- Links the front and rear levers of a mower's deck lift, so that the deck stays level.
- Between pins: 324 mm, adjustable at assembly by a few millimetres to take up welding errors.
- Ends: bought forks, each with a right-hand M10 thread 20 mm deep that opens 60 mm from the pin; each is locked by a 5 mm thin nut.
- Load: 1,100 N of pull on bumps, and some push when the deck meets an obstacle.
- Exposed to rain and clippings.
- Quantity: 1,000 a year.

The forks' ends stand 204 mm apart. With 14 mm of thread in each, the rod is 232 mm long. That leaves 6 mm of each fork's depth unused, for shortening.

Each end is turned down for 28 mm and threaded for 25: 14 in the fork, 5 under the nut and 6 to spare. Both threads are right-handed, so the length is set by turning a fork before it is pinned. A fork fits its lever every half turn, which gives steps of 0.75 mm.

Strength asks little. On the M10 core of 52 mm², 1,100 N makes 21 MPa. The plain middle of 11.1 mm would buckle only at around 15 kN. The size follows from the thread: this is bright bar that needs turning down only at the ends.

Free-cutting 11SMnPb30 threads cleanly. The middle is painted and the threads are masked, so that the forks still screw on.

CAD program (CadQuery, mm):

```python
"""Tie rod."""

import cadquery as cq

PIVOT_Y = (-309, 15)
CLEVIS = (20, 10, 60)
TIE_D, TIE_THREAD, TIE_IN = 11.112, 28, 14
TIE_L = PIVOT_Y[1] - PIVOT_Y[0] - 2 * (CLEVIS[2] - TIE_IN)


def turned(profile):
    """A round piece from its half section (radius, z)."""
    return cq.Workplane("XZ").polyline(profile).close().revolve(360, (0, 0), (0, 1))


def tie_rod_end():
    """M10, from the tip inward."""
    end = TIE_L / 2
    return [(4, end), (5, end - 1), (5, end - TIE_THREAD), (TIE_D / 2, end - TIE_THREAD - 0.6)]


half = [(0, TIE_L / 2), *tie_rod_end()]

result = turned(half + [(r, -z) for r, z in half[::-1]])
```
